Twenty thousand a year of a pin that joins lid and tub along the back of a parts washer.

It runs through 24 curled steel knuckles in line, each 25.2 mm long with 0.8 mm between them, 623.2 mm over all. Their bore is 4.4 mm before painting, and paint takes 0.07 mm off each side. Outside they measure 6.4 mm. The pin is pushed in from one end after painting and must never work its way out. Nothing may stand out beyond the knuckles' diameter. The space past both ends is open.

The lid turns 62 degrees on it, many times a day. The largest cross load is 340 N, shared along the length. Water-based cleaner runs into the joint, and it gets only a drop of oil.

A painted knuckle leaves a 4.26 mm bore, so 4 mm wire passes all 24 with 0.26 mm of play. Strength does not decide the size: even if one shear plane took the whole 340 N, the 12.6 mm² section would see 27 MPa.

The pin cannot be painted, since it rubs, and cleaner reaches it. I therefore use stainless 304 wire.

It is cut to length and headed at one end. The other end gets a lead-in to find its way through the knuckles, and is peened over once it is through. Finished, both heads are 6 mm across and 1.5 mm high. They overlap the bore by 0.8 mm all round and stay inside the 6.4 mm barrel. Between the heads the pin measures 624 mm, so peening leaves 0.8 mm of end play and does not clamp the knuckles.

CAD program (FreeCAD, mm):

```python
"""Hinge pin."""

import FreeCAD as App
import Part
from FreeCAD import Vector

KNUCKLE_L = 26
KNUCKLES = 12
KNUCKLE_PLAY = 0.8
HINGE_L, HINGE_PIN_D, HINGE_HEAD_D, HINGE_HEAD_H = 2 * KNUCKLES * KNUCKLE_L - KNUCKLE_PLAY, 4, 6, 1.5
HINGE_PIN_L = HINGE_L + KNUCKLE_PLAY  # between its heads

pin = Part.makeCylinder(HINGE_PIN_D / 2, HINGE_PIN_L)
heads = [
    Part.makeCylinder(HINGE_HEAD_D / 2, HINGE_HEAD_H, Vector(0, 0, z))
    for z in (-HINGE_HEAD_H, HINGE_PIN_L)
]

result = pin.multiFuse(heads).removeSplitter()
Part.show(result)
```
